Three fittings on the 20 mm upright tube of a kitchen faucet are each clamped by a slit ring that is driven into a cone, and this part does the driving. From the fitting's end face, an M24x1 thread runs 6.5 mm deep round the tube; the ring, 20 mm inside and 22.6 mm outside, must be pushed to 5.5 mm deep and a little further as it beds in. The fitter tightens to 15 N m with a spanner, after sliding the part along the chromed tube without scratching it, in a place that is splashed and cleaned daily; 9,000 a year are needed.

Tightening to 15 N m on a 24 mm thread gives roughly 15 / (0.2 x 0.024) = 3.1 kN of push, and the part is a short sleeve that has to carry it. I turn it from hexagon brass bar and chrome it.

The bore is 20.3 mm, so it slides freely on the tube. The M24x1 thread ends in a tip that bears on the ring's end face 5.5 mm inside the fitting. The hexagon is 28 mm across flats and 5.5 mm high, and at that depth its shoulder still stands 1.5 mm off the fitting. That gap matters: if the shoulder touched first, the ring would stay loose.

A relief of 22.6 mm separates thread and hexagon. It leaves a wall of only 1.15 mm, but the push does not pass through it: it carries the spanner's torque, and 15 N m puts about 19 MPa of shear there. The push runs from the thread forward to the tip, whose end face is just as narrow, 77 mm² all round, and 3.1 kN puts 40 MPa on it.

The part in CadQuery (millimetres):

```python
"""Gland nut."""

from math import cos, pi
import cadquery as cq

M24F = (24, 1)
RISER_D = 20
GLAND_AF, GLAND_TIP = 28, 5.5


def profile(*corners):
    """Half the section of a round piece, from corners (diameter, z)."""
    return cq.Workplane("XZ").polyline([(d / 2, z) for d, z in corners]).close()


def outside_hexagon(af, z):
    """What is cut away round a hexagon."""
    return cq.Workplane("XY", origin=(0, 0, z)).circle(af).polygon(6, af / cos(pi / 6))


def nut_rim(af, z0, z1):
    """Corners of a hexagon's section from z0 to z1, chamfered at both faces."""
    over, edge = af / cos(pi / 6), 0.05 * af
    return (af - 0.4, z0), (over, z0 + edge), (over, z1 - edge), (af - 0.4, z1)


inside = RISER_D + 0.3
nut = (
    profile(
        (inside, -7),
        *nut_rim(GLAND_AF, -7, -1.5),
        (22.6, -1.5),
        (22.6, 0.1),
        (M24F[0], 0.1),
        (M24F[0], GLAND_TIP - 0.7),
        (22.6, GLAND_TIP),
        (inside, GLAND_TIP),
    )
    .revolve(360, (0, 0, 0), (0, 1, 0))
    .cut(outside_hexagon(GLAND_AF, -7).extrude(6))
)

result = nut
```
